Spilled culture collects in a sump inside the shaker and has to reach the front of the cabinet. This part is the fixed tube between the sump and a sliding spout.

Depths count inwards from the front panel's outer face, along the tube's axis. The sump belongs to an ABS tray, which will be drilled to suit. Its front wall lies about 62 to 66 mm deep, and the tube should end at 69 mm. The sump's floor is 3 mm thick, with its top 5 mm below the axis; no liquid should stand on it.

The spout has a 16.2 mm bore and slides on the tube. Pushed in, it reaches 58 mm deep; drawn out by 36 mm, it ends at 22 mm. It must seal in both positions, on an O-ring 13.5 × 1.5, and slide at about 6 N, still to be tested. Its plug reaches 12.5 mm deep. The spout is fitted first, and the tube is pushed in through it. Expect 65 °C, mild detergent and 400 tubes a year.

ABS is chosen because the tray is ABS: solvent cement then joins the two without a nut or seal. The tube is turned from 16 mm ground rod, which runs in the spout's 16.2 mm bore as it comes.

The axis lies 5 mm above the sump's floor, so a 10 mm bore is level with it and drains it. At the full 16 mm, the seat would cut 3 mm down, right through the floor. The last 9 mm are therefore turned down to a 13 mm spigot, which leaves about 1.4 mm of floor under it and has a 1.5 mm wall.

The front end is at 14 mm, 1.5 mm behind the plug. The O-ring sits at 18 mm, because the drawn-out spout covers only the stretch from 14 to 22 mm. Its groove has a 13.6 mm root. That leaves 1.3 mm for the 1.5 mm ring, a squeeze of 13 %, which seals and still slides when greased. The front edge has a 0.5 mm chamfer.

The model, in OpenSCAD:

```openscad
// Drain tube.

$fn = 96;

// lengths count from the front panel
drain_d = 16;
drain_bore = 10;
drain_ends = [14, 69];
spigot_d = 13;
spigot_l = 9;
seal_w = 2.1;
slide_at = 18;
slide_root = 13.6;

r = drain_d / 2;
b = drain_bore / 2;
g = slide_root / 2;
s = spigot_d / 2;
tip = drain_ends[0];
end = drain_ends[1];
near = slide_at - seal_w / 2;
far = slide_at + seal_w / 2;

// A solid of revolution about z from its [radius, z] outline.
module turned(points) {
    rotate_extrude()
        polygon(points);
}

turned([
    [b, tip],
    [r - 0.5, tip],
    [r, tip + 0.5],
    [r, near],
    [g, near],
    [g, far],
    [r, far],
    [r, end - spigot_l],
    [s, end - spigot_l],
    [s, end],
    [b, end]
]);
```
